Under the cockpit deck of a small boat, four spaces beside a central rod tunnel can hold extra buoyancy; at 30 boats a year that makes 120 pieces. Each piece is glued on a flat foam bed 300 mm wide. Measured from the boat's centreline, the tunnel's wall is at 130 mm, and cables and a bilge hose run along a line at 780 mm. Measured up from the bed, the deck's cross-bearers begin at about 135 mm, and they are welded in after the piece is in place. It should displace at least 7.5 litres, stay put when the boat is swamped, and need no care in a damp, closed space.

Buoyancy only asks for closed volume, so this is a plain block cut from foam board: 300 by 580 by 50 mm, or 8.7 litres. It is as wide as the bed, so the whole underside is glued and holds the block when water lifts it.

With 580 mm of length it can lie 5 mm clear of the tunnel and still end 65 mm short of the line of cables and hose. At 50 mm thick it leaves about 85 mm of air below the bearers, which keeps the welder's heat off. Square cuts on all sides mean that the same block fits all four places, either way round.

The part in CadQuery (millimetres):

```python
"""Cockpit foam.

X runs across the boat from one end of the block, not from the centreline; Z = 0 is half its thickness, 25 above the bed.
"""

import cadquery as cq

COCKPIT_FOAM = (300, 50, 580)

width, height, length = COCKPIT_FOAM

result = cq.Workplane("YZ").rect(width, height).extrude(length)
```
